This member runs along the top edge of a vehicle's hull and carries the joint between removable hatches and a fixed side deck.

- Datum: its front end, and the vehicle's centre plane.
- It fits between two cross beams whose facing sides are at 0 and 2,365 mm.
- A 5 mm hull side, its outer face 561 mm from the centre plane, is joined along its underside.
- Hatches end 552 mm from the centre plane; the side deck starts at 554 mm. Both rest on it. The hatches' sealing tape is 19 mm wide.
- Hatch screws, M6 from above, 542 mm from the centre plane: at 191.5, 516.5, 841.5, 1,001.5, 1,326.5, 1,651.5, 1,811.5, 2,038 and 2,265 mm.
- A cable socket with a 16 mm stem passes through sideways at 1,840 mm.
- Load: up to 4 kN of cargo on the hatches, shared with the opposite side.
- Wet, muddy service; 150 a year.

A straight member with a flat top and a weldable underside is best sawn from stock tube: 40 x 40 x 3 mm in S235, 2,365 mm long with square ends.

Centred 542 mm out, it spans 522 to 562 mm. Its corners are rounded by 4 mm, so the top is flat from 526 to 558 mm. That gives the hatch 26 mm to land on, enough for the 19 mm tape, and leaves 4 mm of flat under the side deck's edge. The hull side meets its underside just within the outer face and supports it along its length, so the cargo doesn't have to be carried in bending from end to end.

The 3 mm wall is too thin for a good M6 thread, so the nine holes in the top are 9 mm, for rivet nuts. They go through the top wall only. The socket has a 16.5 mm hole in each side wall at mid height. It passes 16 mm clear of the nearest rivet nut, measured along the tube.

The model, in OpenSCAD:

```openscad
// Left stringer. It lies along x, centred on the axis: its front end is at x = -1185, its top faces +z, and +y points to the vehicle's centre plane, 542 away.

$fn = 96;

FRONT_AXLE = -790;
AXLE_PITCH = 810;
ARM = 283.5;  // centres of a new chain of 60 links; trailing, below level
ARM_ANGLE = 56;
PIVOT_AHEAD = ARM * cos(ARM_ANGLE);
AXLES = [for (k = [0:2]) FRONT_AXLE + k * AXLE_PITCH];
PIVOTS = [for (y = AXLES) y - PIVOT_AHEAD];
SIDES = [-1, 1];
TAIL_Y = 1220;
BEAM = 40;
BEAM_WALL = 3;
BEAM_R = 4;
FRONT_MEMBER_Y = -1205;
REAR_BEAM_Y = TAIL_Y - BEAM / 2;
SEAM_AHEAD = 125;
SEAMS = [for (y = PIVOTS) y - SEAM_AHEAD, TAIL_Y - 60];  // three hatches lie between them, and open with rails and arch in place
HATCH_CORNER = 80;
SOCKET_Y = 655;  // the harness plug goes onto a socket in the stringer
SOCKET_STEM = 16;
HATCH_NUT_HOLE = 9;

start = FRONT_MEMBER_Y + BEAM / 2;
end = REAR_BEAM_Y - BEAM / 2;
eps = 0.01;

function hatch_sides(k) = [
    SEAMS[k] + HATCH_CORNER,
    (SEAMS[k] + SEAMS[k + 1]) / 2,
    SEAMS[k + 1] - HATCH_CORNER
];

module rounded_square(size, r) {
    offset(r = r) square(size - 2 * r, center = true);
}

// A hole down from z = 0, through one wall.
module bore(d) {
    depth = BEAM_WALL + 1;
    translate([0, 0, -depth]) cylinder(d = d, h = depth + eps);
}

module tube() {
    translate([start, 0, 0])
        rotate([90, 0, 90])
            linear_extrude(height = end - start)
                difference() {
                    rounded_square(BEAM, BEAM_R);
                    rounded_square(BEAM - 2 * BEAM_WALL, BEAM_R - BEAM_WALL);
                }
}

difference() {
    tube();

    // hatch nuts, in the top wall
    for (k = [0:len(PIVOTS) - 1], x = hatch_sides(k))
        translate([x, 0, BEAM / 2]) bore(HATCH_NUT_HOLE);

    // harness socket, through both side walls
    for (wall = SIDES)
        translate([SOCKET_Y, wall * BEAM / 2, 0])
            rotate([-90 * wall, 0, 0]) bore(SOCKET_STEM + 0.5);
}
```
